- Hangs a battery under a drone's hub. Datum: hub axis, y to the rear.
- Pack: 162 x 92 x 18 mm, 0.6 kg, centred at (0, 79), long side across. It lies below the tray on 2 mm rubber pads, and nothing hard may touch it.
- Two straps, 16 mm wide, go round tray and pack at x = ±46.
- The hub's lower plate has M3 nuts at (±64, 21) and (±22, 84). Spacers 8 mm long go between plate and tray.
- Bolt ends stand 6 mm below that plate.
- A hard landing pulls with ten times the pack's weight, 60 N, shared by the straps.
- Dry outdoor use, little mass.
- 300 a year.

The pack's centre lies almost in line with the rear screws, so these take nearly all the load. Each strap pulls 30 N, 24 mm outside a screw: 720 N mm. The cross web there is 18 mm wide, less 6.7 for the screw's head. At 3 mm thick its modulus is 17 mm³, so it bears 42 MPa. At 1.5 mm it would bear 170 and break. Phenolic laminate is light and won't cut the pack's skin.

The plate follows the pack, 156 x 92 mm, with two 12 mm wide ears reaching forward to the front screws. Four windows remove what carries nothing. They leave 24 mm of solid sheet under each strap and the web between the rear screws.

Screw heads would press into the pack, so all four holes are countersunk from below to 6.72 mm, deep enough for no head to stand out. On its spacers the tray clears the bolt ends by 2 mm. It is routed and drilled first, then countersunk.

The model, in CadQuery:

```python
"""Battery tray. It carries the pack, and keeps it off the ends of the hub bolts."""

import cadquery as cq

M3_CLOSE = 3.2
DECK_CORNER = 4.5
PACK = (162, 92, 18)
PACK_Y = 79
TRAY_L, TRAY_T, TRAY_EAR_D, TRAY_FILLET = 156, 3, 12, 3
TRAY_EAR, TRAY_INNER_HOLE = (64, 21), (22, 84)
TRAY_WINDOWS = ((0, 57, 68, 36), (0, 106, 68, 26), (65, PACK_Y, 14, 80), (-65, PACK_Y, 14, 80))  # x, y, width, length
SINK_D = 6.72  # ISO 10642 M3, so that no head stands out toward the pack
TRAY_HOLES = [(side * x, y) for x, y in (TRAY_EAR, TRAY_INNER_HOLE) for side in (1, -1)]


def rounded_plate(x, y, width, length):
    return (
        cq.Workplane("XY", origin=(x, y, 0))
        .box(width, length, TRAY_T, centered=(True, True, False))
        .edges("|Z")
        .fillet(DECK_CORNER)
    )


ears, edge = TRAY_HOLES[:2], PACK_Y - PACK[1] / 2
ear_length = 2 * (edge - TRAY_EAR[1]) + TRAY_EAR_D
ear_side = TRAY_EAR[0] + TRAY_EAR_D / 2

part = rounded_plate(0, PACK_Y, TRAY_L, PACK[1]).union(
    cq.Workplane("XY")
    .pushPoints([(x, edge) for x, _ in ears])
    .slot2D(ear_length, TRAY_EAR_D, 90)
    .extrude(TRAY_T)
)
part = (
    part.edges("|Z")
    .edges(cq.selectors.BoxSelector((-ear_side - 1, edge - 1, -1), (ear_side + 1, edge + 1, TRAY_T + 1)))
    .fillet(TRAY_FILLET)
)
for x, y, width, length in TRAY_WINDOWS:
    part = part.cut(rounded_plate(x, y, width, length))

# The underside's workplane has its y axis reversed
result = (
    part.faces("<Z")
    .workplane(origin=(0, 0, 0))
    .pushPoints([(x, -y) for x, y in TRAY_HOLES])
    .cskHole(M3_CLOSE, SINK_D, 90)
)
```
